Design the upper shell of a small round infrared sender, on which a toy robot of about 40 g also stands when not in use; 200,000 are made a year. Taking zero at the centre of the sender's underside, its flat top lies at z 21 and it joins the lower shell at z 11.8 on a 63.5 mm circle, with 1.7 mm screws coming up through that shell's seats at z 10, at (0, 22.3) and (±15, -17). Each seat lies 0.8 mm deep in a 3.8 mm socket, and these sockets centre the upper shell. Two button caps of 13.2 mm, which taper to 13.1 mm at the top, with 1 mm flanges of 14.6 mm resting at z 17.2 and a 1.6 mm keyway toward the middle, stand at (±18.3, 0) on switches that must never be preloaded; the board's upper face is at z 14.5, its locating pins of 1.8 mm rise to z 16 at (-10.5, -5.5) and (10.5, 5.5), and a 5 mm emitter at z 11 passes the front edge.

The lid is moulded in ABS with a 1.4 mm wall. A 61 mm top steps out at z 14.3 to the 63.5 mm rim, which leaves the robot a flat stand.

Each button runs in a collar with at least 0.16 mm of clearance per side. The collar ends at z 18.55, which is 0.35 mm above the resting flange. The cap is trapped but floats, so moulding errors in height do not press the switch. A 1.3 mm key in the keyway keeps each arrow pointing the right way.

Three bosses reach down from the ceiling to z 10, each with a pilot in which the screw forms its own thread. The pilot tapers from 1.43 mm just inside its mouth to 1.27 mm at the ceiling. Two more bosses slip over the board's pins and stop 0.15 mm above the board. They hold it down without clamping it. A notch in the front edge closes over the emitter.

The part in FreeCAD (millimetres):

```python
"""Controller top."""

import FreeCAD as App
import Part
from FreeCAD import Vector
from math import radians, sin, tan

RIB = 1.0
DRAFT = 1
FINE_DRAFT = 0.5  # ribs, bosses and bores
GAP = 0.15  # round doors and buttons
PILOT = 1.35
BOSS = 3.6
CONTROLLER_D, CONTROLLER_H, SHELL_WALL = 63.5, 21, 1.4
LID_R, LID_ROUND, STEP_Z, SEAM_Z = 30.5, 1.4, 14.3, 11.8
BUTTON_X = 18.3
BUTTON_D = 13.2
BUTTON_FLANGE_Z = 17.2
BUTTON_KEY = 1.6
BUTTON_FLOAT = 0.35
EMITTER_D = 5
EMITTER_Y = -25
EMITTER_Z = 11
LID_SCREWS = (0, 22.3), (-15, -17), (15, -17)
LID_JOINT_Z = 10
SENDER_Z, SENDER_T = 13.5, 1  # the controller's board
SENDER_PINS, SENDER_PIN_D = ((-10.5, -5.5), (10.5, 5.5)), 1.8
FAR = 25


def outline(*corners):
    """A face through corners (radius, height), or (radius, height, rounding) where they are rounded."""
    spots, turns = [Vector(c[0], 0, c[1]) for c in corners], []
    for k, corner in enumerate(corners):
        at, back, on = spots[k], spots[k - 1], spots[(k + 1) % len(spots)]
        back, on = (back - at).normalize(), (on - at).normalize()
        if len(corner) > 2:
            half = back.getAngle(on) / 2
            reach, crown = corner[2] / tan(half), corner[2] / sin(half) - corner[2]
            turns.append((at + back * reach, at + (back + on).normalize() * crown, at + on * reach))
        else:
            turns.append((at,))
    edges = []
    for turn, after in zip(turns, turns[1:] + turns[:1]):
        if len(turn) > 1:
            edges.append(Part.Arc(*turn).toShape())
        edges.append(Part.LineSegment(turn[-1], after[0]).toShape())
    return Part.Face(Part.Wire(edges))


def span(u0, u1, v0, v1, z):
    return Part.makePolygon([Vector(u0, v0, z), Vector(u1, v0, z), Vector(u1, v1, z), Vector(u0, v1, z), Vector(u0, v0, z)])


def flared(u0, u1, v0, v1, start, end, draft=FINE_DRAFT):
    """A block from start to end, widening from its true size at start."""
    by = abs(end - start) * tan(radians(draft))
    return Part.makeLoft([span(u0, u1, v0, v1, start), span(u0 - by, u1 + by, v0 - by, v1 + by, end)], True, True)


def turned(*corners, at=(0, 0)):
    """A profile of (radius, height) revolved about the vertical through at."""
    solid = outline(*corners).revolve(Vector(0, 0, 0), Vector(0, 0, 1), 360)
    return Part.makeSolid(solid.Shells[0]).translated(Vector(at[0], at[1], 0))


def rod(d, at, start, end, draft=FINE_DRAFT):
    """A boss or core pin of diameter d at start, which widens toward end."""
    length = abs(end - start)
    return Part.makeCone(d / 2, d / 2 + length * tan(radians(draft)), length,
                         Vector(at[0], at[1], start), Vector(0, 0, 1 if end > start else -1))


def screw_boss(at, joint, root, deep):
    """A boss from the joint to its root, with the pilot hole and its lead-in."""
    way, lean = (1 if root > joint else -1), tan(radians(FINE_DRAFT))
    return turned((PILOT / 2 + 0.2, joint), (BOSS / 2 - 0.3, joint), (BOSS / 2, joint + way * 0.3), (BOSS / 2 + abs(root - joint) * lean, root), (0, root),
                  (0, joint + way * deep), (PILOT / 2 - deep * lean / 2, joint + way * deep), (PILOT / 2 + deep * lean / 2, joint + way * 0.3), at=at)


RIM_R = CONTROLLER_D / 2
BUTTONS = [(side * BUTTON_X, 0) for side in (-1, 1)]


def lid_skin(grow=0):
    r, top, step = LID_R + grow, CONTROLLER_H + grow, STEP_Z + grow
    shoulder_r = r + (CONTROLLER_H - STEP_Z) * tan(radians(2))
    rim = [(shoulder_r, step), (RIM_R + grow - 0.08, step - 0.2, 0.5 if not grow else 0.2)]
    return turned((0, SEAM_Z), (0, top), (r, top, max(LID_ROUND + grow, 0.5)), *rim, (RIM_R + grow, SEAM_Z))


def emitter_notch():
    start = 1.05 - EMITTER_Y
    return Part.makeCylinder(EMITTER_D / 2 + 0.05, 2 * FAR - start, Vector(0, -start, EMITTER_Z), Vector(0, -1, 0))


ceiling = CONTROLLER_H - SHELL_WALL / 2
top = lid_skin().cut(lid_skin(-SHELL_WALL))
for at in BUTTONS:  # a collar guides each button, which floats under it so that it never preloads its switch
    top = top.fuse(rod(BUTTON_D + 2 * GAP + 2 * RIB, at, BUTTON_FLANGE_Z + RIB + BUTTON_FLOAT, ceiling, DRAFT))
    top = top.cut(rod(BUTTON_D + 2 * GAP - 0.05, at, CONTROLLER_H + 1, BUTTON_FLANGE_Z))
    side = 1 if at[0] > 0 else -1
    key = at[0] - (BUTTON_D / 2 + GAP + 0.1) * side
    u0, u1 = sorted((key, key - 1.1 * side))
    top = top.fuse(flared(u0, u1, -BUTTON_KEY / 2 + 0.15, BUTTON_KEY / 2 - 0.15, BUTTON_FLANGE_Z - 0.6, ceiling))  # key
for at in LID_SCREWS:
    top = top.fuse(screw_boss(at, LID_JOINT_Z, ceiling, CONTROLLER_H - SHELL_WALL - LID_JOINT_Z))
for at in SENDER_PINS:  # these hold the board down
    top = top.fuse(rod(SENDER_PIN_D + 2, at, SENDER_Z + SENDER_T + GAP, ceiling))
    top = top.cut(rod(SENDER_PIN_D + 0.15, at, CONTROLLER_H - SHELL_WALL, SENDER_Z))
top = top.cut(emitter_notch())

result = top.removeSplitter()
Part.show(result)
```
